Two of these parts, one at each side, keep a generator set's cooling pack from rocking lengthwise on its feet. Each runs from an M8 thread just ahead of a 2 mm bulkhead, 710 mm above the deck, to an M8 thread in the deck, 253 mm behind the bulkhead's rear face and in the same upright plane; a drip tray lies at deck level over the first 210 mm and must not be touched, nor must the head of an M6 bolt, 10 mm across flats, which stands 6.6 mm out of the bulkhead's rear face 60 mm below the upper thread. The pack weighs about 140 kg with its middle 680 mm above its feet, and the upper thread is 740 mm above them, so a jolt of 1 g puts 140 x 9.81 x 680 / 740 / 2 = 630 N on each upper thread, forward or back; hot air and rain pass here, and 800 parts are needed a year.

A sloping strut turns the 630 N push into a pull or thrust on the deck. I cut it by laser from S235 as a strip 30 x 8 mm, fold both ends flat to their seats and zinc plate it against the rain.

The foot sets the thickness. Its bolt takes 630 x 710 / 253 = 1.77 kN up or down, about 33 mm from the bend: 58 N m. On 30 x 8² / 6 = 320 mm³ that is about 180 MPa, against 235. A 6 mm strip has 180 mm³, would reach about 320 MPa and would yield.

The lower bend passes the tray's edge with at least 7 mm to spare, and the foot lies flat from 230 mm behind the bulkhead, so the tray stays free. The upper bend lies only 30 mm below its hole, so that the strip passes the M6 bolt's head, with about 1 mm to spare. Each end has one 9 mm hole for its M8 bolt.

The part in build123d (millimetres):

```python
"""Cooler stay."""

import math
from functools import cache
from build123d import *

DECK = 690
SHEET = 2  # the bulkhead
CLEAR = {4: 4.5, 5: 5.5, 6: 6.6, 8: 9, 10: 11, 12: 13.5, 16: 17.5}
X, Y, Z = Vector(1, 0, 0), Vector(0, 1, 0), Vector(0, 0, 1)
BEAM_TOP = 640
COOLER_BEAM = 2705
PAD_T = 20
MOUNT_H = 60
FOOT_DROP = 280
SHAFT_Z = BEAM_TOP + PAD_T + MOUNT_H + FOOT_DROP
FAN_Z = 340
COOLER_HALF = 445
COOLER_DEEP = 130
COOLER_Z = SHAFT_Z + FAN_Z
COOLER_STAY, COOLER_STAY_TOP, COOLER_STAY_FOOT = (30, 8), (COOLER_HALF + 28, 60), 3025  # section; the upper bolt, from the middle of the cooling pack; y of the bolt in the deck
BULKHEAD_BACK = COOLER_BEAM + COOLER_DEEP / 2 + SHEET
CUT = Mode.SUBTRACT


def outline(*points):
    """A face through (u, v) points; (u, v, radius) rounds that corner."""
    spots, corners, edges = [Vector(*p[:2]) for p in points], [], []
    for k, (point, spot) in enumerate(zip(points, spots)):
        if len(point) < 3 or not point[2]:
            corners.append([spot])
            continue
        back, on = ((spots[(k + step) % len(spots)] - spot).normalized() for step in (-1, 1))
        half, r = math.acos(back.dot(on)) / 2, point[2]
        corners.append([spot + back * (r / math.tan(half)), spot + (back + on).normalized() * (r / math.sin(half) - r), spot + on * (r / math.tan(half))])
    for here, following in zip(corners, corners[1:] + corners[:1]):
        if len(here) == 3:
            edges.append(Edge.make_three_point_arc(*here))
        if (following[0] - here[-1]).length > 1e-6:
            edges.append(Edge.make_line(here[-1], following[0]))
    return [Face(Wire(edges))]


def bent(points, t, r=None):
    """The section of a folded sheet, inside radius r. The points run along one face; the metal lies to their left."""
    spots, r = [Vector(*p) for p in points], r or (t if t < 6 else math.ceil(1.2 * t))
    lefts = [Z.cross((b - a).normalized()) for a, b in zip(spots, spots[1:])]
    near, far = [], []
    for spot, a, b in zip(spots, lefts[:1] + lefts, lefts + lefts[-1:]):
        turn, other = a.cross(b).Z, spot + (a + b) * (t / (1 + a.dot(b)))
        radii = (0, 0) if abs(turn) < 1e-9 else (r + t, r) if turn > 0 else (r, r + t)
        near.append((spot.X, spot.Y, radii[0]))
        far.append((other.X, other.Y, radii[1]))
    return outline(*near, *reversed(far))


def discs(d, centres=((0, 0),)):
    return [Face(Wire.make_circle(d / 2, Plane((u, v, 0)))) for u, v in centres]


def pad(sketch, axis, start, end, mode=Mode.ADD, at=Location(), draft=0):
    """Extrudes a sketch along X, Y or Z from start to end; at places the feature."""
    plane = Plane.YZ if axis == X else Plane.XZ if axis == Y else Plane.XY
    place = at * Pos(axis * start) * plane.location
    faces, way = [face.moved(place) for face in sketch], way_in(at, axis) * math.copysign(1, end - start)
    if draft:
        faces = [face if face.normal_at().dot(way) > 0 else -face for face in faces]
    extrude(faces, amount=abs(end - start), dir=way, taper=draft, mode=mode)


def holes(d, centres, axis, start, end, at=Location()):
    pad(discs(d, centres), axis, start, end, CUT, at)


def point_in(frame, point):
    return (frame * Pos(Vector(point))).position


def way_in(frame, way):
    return point_in(frame, way) - frame.position


@cache
def make_cooler_stay():
    """Braces the cooling pack to the deck. The origin lies at deck level on the bulkhead's rear face; y runs rearward, z up."""
    (w, t), top, foot = COOLER_STAY, COOLER_Z + COOLER_STAY_TOP[1] - DECK, COOLER_STAY_FOOT - BULKHEAD_BACK
    with BuildPart() as stay:
        pad(bent([(0, top + 20), (0, top - 30), (foot - 36, 0), (foot + 18, 0)], t), X, -w / 2, w / 2)
        holes(CLEAR[8], [(0, top)], Y, 0, t)
        holes(CLEAR[8], [(0, foot)], Z, 0, t)
    return stay.part


result = make_cooler_stay()
```
